Between a robot's tool adapter and the plate that carries a glue gun, one piece must turn the mounting face through a right angle.

1. Datum: centre of the adapter's end face, which is 55 mm across.
2. The adapter has four through holes for M6 screws on a 40 mm circle, at 45° to the plate. The threads lie in the robot's flange, 30 mm behind the datum; M6 × 90 screws are stocked.
3. The plate is 10 mm thick and lies parallel to the tool axis, its underside 25 mm from it. It has four 6.6 mm holes, at 19 and 46 mm from the datum and at −22 and +33 mm across.
4. The wrist can apply 70 Nm of tilting and 20 Nm of twist.
5. Glue splashes and washing water. 1,500 a year.

A solid block does this with two flat faces. It is sawn from 70 × 50 mm aluminium bar, whose sides stay as supplied; only the ends are faced. Bare 6061 resists washing water well enough.

The length is 53 mm. With the 30 mm adapter, the 90 mm screws then reach 7 mm into the flange's thread. The same four screws hold adapter and block. The 20 Nm twist asks for 1 kN at their 20 mm radius, which friction under the clamped faces holds.

The block runs from −30 to +40 mm across, to stand under all four plate holes. Their M6 threads are 12 mm deep and lie beside the long screw holes, not over them. The closest pair leaves 1.6 mm of metal, the thinnest place.

The part in OpenSCAD (millimetres):

```openscad
/*
Tool block.

X runs along the tool axis from the wrist's tilting axis, so the datum, the centre of the adapter's end face, lies at X = 95.
Y runs across, and Z toward the plate.
*/

$fn = 96;
eps = 0.01;

DRILL_POINT = 140;

// M6
PITCH = 1;
TAP_DRILL = 5;
CLEARANCE = 6.6;

// ISO 9409-1-40-4-M6
FLANGE_BOLT_CIRCLE = 40;
FLANGE_BOLT_COUNT = 4;
FLANGE_BOLT_SEAT = 148;

ADAPTER_END = 95;
TOOL_BLOCK = [[ADAPTER_END, FLANGE_BOLT_SEAT], [-30, 40], [-25, 25]];

BRACKET_Z = 25;
BRACKET_THICK = 10;
BRACKET_BOLT_D = 6;
BRACKET_BOLT_LENGTH = 20;
BRACKET_BOLT_X = [114, 141];
BRACKET_BOLT_Y = [-22, 33];

thread_depth = ceil(BRACKET_BOLT_LENGTH - BRACKET_THICK + 1.5 * PITCH);
// How far the drill's full diameter goes past a blind thread.
drill_depth = ceil(2.5 * PITCH);

// A blind tapped hole, down from z = 0.
module tapped(d, core, depth) {
    floor_z = -depth - drill_depth;
    rotate_extrude()
        polygon([
            [0, eps],
            [d / 2, eps],
            [d / 2, -depth],
            [core / 2, -depth],
            [core / 2, floor_z],
            [0, floor_z - core / 2 / tan(DRILL_POINT / 2)]
        ]);
}

module flange_holes() {
    length = FLANGE_BOLT_SEAT - ADAPTER_END;
    translate([ADAPTER_END - eps, 0, 0])
        rotate([90, 0, 90])
            for (k = [0 : FLANGE_BOLT_COUNT - 1])
                rotate(45 + 360 * k / FLANGE_BOLT_COUNT)
                    translate([FLANGE_BOLT_CIRCLE / 2, 0, 0])
                        cylinder(d = CLEARANCE, h = length + 2 * eps);
}

module bracket_holes() {
    for (x = BRACKET_BOLT_X, y = BRACKET_BOLT_Y)
        translate([x, y, BRACKET_Z])
            tapped(BRACKET_BOLT_D, TAP_DRILL, thread_depth);
}

difference() {
    translate([for (side = TOOL_BLOCK) side[0]])
        cube([for (side = TOOL_BLOCK) side[1] - side[0]]);
    flange_holes();
    bracket_holes();
}
```
